A needle shuts off the release agent for one half of a die. A spring closes it and pilot air at 6 bar opens it by 2 mm. Two per robot, 100 a year.

All heights run along its axis from the inner end of its bore. An acetal seat has a 4 mm hole that opens at 45° to 6 mm between z = 5 and 6. The bore is 10 mm wide up to z = 34 and 24 mm beyond. Agent at 6 bar comes through the seat and leaves sideways through a 12.5 mm hole at z = 14. Pilot air enters at z = 34.5 to 38.5. The spring, 12 mm inside, pushes with 104 N when closed and 146 N when open. It rests on a cap at z = 62, which also limits the lift. O-rings: 7.5 × 1.5 and 21.5 × 1.5.

Water-based agent stands on this part all day, so it is turned from 304 stainless bar, with cone, stem and piston in one piece.

The tip is a 45° cone that matches the seat. The spring's 104 N spread over the seat's ring press with 6.6 MPa, which acetal bears. Behind the tip the stem is only 7 mm thick, so 40 mm² stay open for the agent, three times the seat's hole.

From z = 22 the stem fills its guide with 0.04 mm of play and carries the small O-ring. The piston starts at z = 39, just past the air's entry. Pilot air on its 374 mm² gives 224 N against the open spring's 146 N. An 11 mm tail guides the spring and ends at z = 60, so it meets the cap after exactly 2 mm. Both ring grooves squeeze the cord by a fifth.

The model, in CadQuery:

```python
"""Shut-off needle."""

import cadquery as cq

SLIP = 0.04

SEAT_LONG = 6  # its press fit holds the needle's seat against the agent when the needle lifts
# (diameter, z) outline
NEEDLE = ((2, SEAT_LONG - 2), (7, SEAT_LONG + 0.5), (7, 20), (10 - SLIP, 22), (10 - SLIP, 27), (7.6, 27), (7.6, 29), (10 - SLIP, 29), (10 - SLIP, 39), (23, 39), (24 - SLIP, 39.5),
          (24 - SLIP, 42), (21.6, 42), (21.6, 44), (24 - SLIP, 44), (24 - SLIP, 47), (11, 47), (11, 60))


def spun(points):
    """An outline in (diameter, z), closed along the axis and revolved about z."""
    outline = [(0, points[0][1]), *((d / 2, z) for d, z in points), (0, points[-1][1])]
    return cq.Workplane("XZ").polyline(outline).close().revolve(360, (0, 0, 0), (0, 1, 0))


result = spun(NEEDLE)
```
